Welding wire arrives at a feeder in a plastic liner and has to enter the first pair of rollers straight. This part makes the handover.

- Origin: on the drive plate's face, level with the wire; x runs forward with the wire, y up, z out from the plate. The wire, 1.2 mm thick, runs at y = 0, z = 17.
- The plate has two M4 threads at x = 0, y = −10 and −21.
- The liner comes from behind: 4 mm outside, 2 mm bore. It should end in this part.
- The rollers grip the wire at x = 26.3. Their lower gear reaches back to x = 9.8.
- The hub of a pressure arm hangs over the place: its underside is at y = 4.
- Wire slides through all day, at welding voltage. Easily replaced when worn; 300 a year.

The arm's hub leaves only 4 mm above the wire, so the block hangs below it: its top is at y = 3 and its foot at y = −27. That 30 mm takes both screws under the wire, through 4.5 mm holes. Along the wire it is 12 mm long, from x = −6 to 6, clear of the gear by 3.8 mm. It stands 22 mm out from the plate, so the bore at z = 17 has metal on both sides.

The bore is 2 mm, the same as the liner's, so the wire meets no step. From behind, a 4.1 mm seat, 4 mm deep, takes the liner's end. The cone that the drill leaves at its floor leads a fresh wire end into the bore.

Brass slides well against steel wire and drills cleanly. A piece sawn from flat bar and drilled in a jig is cheap enough to throw away, so a separate hard insert isn't worth its trouble.

The model, in build123d:

```python
"""Wire guide. Leads the wire into the first pair of grooves.

The origin is on the drive plate's face, 12 mm lower than the brief's: here the wire runs at y = 12, z = 17.
"""

from typing import NamedTuple
from build123d import *

CLEARANCE = {3: 3.4, 4: 4.5, 5: 5.5, 6: 6.6, 8: 9, 10: 11, 12: 13.5, 16: 17.5}
COUNTERBORE = {3: 6.5, 4: 8.5, 5: 9.5, 6: 11, 8: 15, 10: 18, 12: 20}
UP, DOWN = (Align.CENTER, Align.CENTER, Align.MIN), (Align.CENTER, Align.CENTER, Align.MAX)
MIDDLE = ((0, 0),)


class Bolts(NamedTuple):
    """A pattern of screws: the thread, and the places on the face that they enter."""
    m: int
    spots: tuple


def on_x(x, y=0, z=0, way=1):
    """A face across X that looks along way; its own x is the part's y."""
    return Plane((x, y, z), x_dir=(0, 1, 0), z_dir=(way, 0, 0)).location


def on_z(z, x=0, y=0, way=1):
    return Plane((x, y, z), x_dir=(1, 0, 0), z_dir=(0, 0, way)).location


def outline(corners, at=Location()):
    """A sketch through corners (u, v) or (u, v, radius), on the face at."""
    with BuildSketch() as sketch:
        Polygon(*[c[:2] for c in corners], align=None)
        for u, v, radius in (c for c in corners if len(c) == 3):
            fillet(sketch.vertices().sort_by_distance((u, v, 0))[0], radius)
    face = sketch.face()
    return at * (face if face.normal_at().Z > 0 else -face)


def chamfered(profile, edge):
    """A half section with its square outer corners broken."""
    turn = sum(a[0] * b[1] - a[1] * b[0] for a, b in zip(profile, profile[1:] + profile[:1]))
    out = []
    for before, here, after in zip(profile[-1:] + profile[:-1], profile, profile[1:] + profile[:1]):
        a, b = Vector(before[:2]) - Vector(here[:2]), Vector(after[:2]) - Vector(here[:2])
        if len(here) == 2 and here[0] and abs(a.dot(b)) < 1e-9 and b.cross(a).Z * turn > 0 and min(a.length, b.length) > 2.5 * edge:
            out += [tuple(Vector(here) + side.normalized() * edge)[:2] for side in (a, b)]
        else:
            out.append(here)
    return out


def turned(profile, at=Location(), edge=0, mode=Mode.ADD):
    """Revolves a half section of (diameter, z) corners about the z of at."""
    half = [(c[0] / 2, *c[1:]) for c in profile]
    section = outline(chamfered(half, edge) if edge else half, at * Plane.XZ.location)
    return revolve(section, Axis(at), mode=mode)


def drill(at, d, depth, spots=MIDDLE):
    with Locations(*(at * Pos(s) for s in spots)):
        Cylinder(d / 2, depth, align=DOWN, mode=Mode.SUBTRACT)


def clear(at, bolts, depth, sunk=0):
    """Clearance holes, counterbored by sunk."""
    drill(at, CLEARANCE[bolts.m], depth, bolts.spots)
    if sunk:
        drill(at, COUNTERBORE[bolts.m], sunk, bolts.spots)


WIRE_Z = 548
DRIVE_Y = 17
GUIDE_Z = WIRE_Z - 12
GUIDE_SIZE = (12, 30, 22)
GUIDE_BORE = 2
LINER_D, LINER_SEAT = 4, 4  # a PTFE liner takes the live wire from the conduit into the wire guide
LINER_MOUTH = on_x(-GUIDE_SIZE[0] / 2, WIRE_Z - GUIDE_Z, DRIVE_Y, -1)
GUIDE_SCREWS = Bolts(4, ((0, -9), (0, 2)))

length, width, height = GUIDE_SIZE
with BuildPart() as guide:
    Box(length, width, height, align=UP)
    clear(on_z(height), GUIDE_SCREWS, height)
    drill(on_x(length / 2, WIRE_Z - GUIDE_Z, DRIVE_Y), GUIDE_BORE, length)
    turned([(0, 0), (LINER_D + 0.1, 0), (LINER_D + 0.1, -LINER_SEAT), (0, -LINER_SEAT - 0.3 * LINER_D)], LINER_MOUTH, mode=Mode.SUBTRACT)

result = guide.part
```
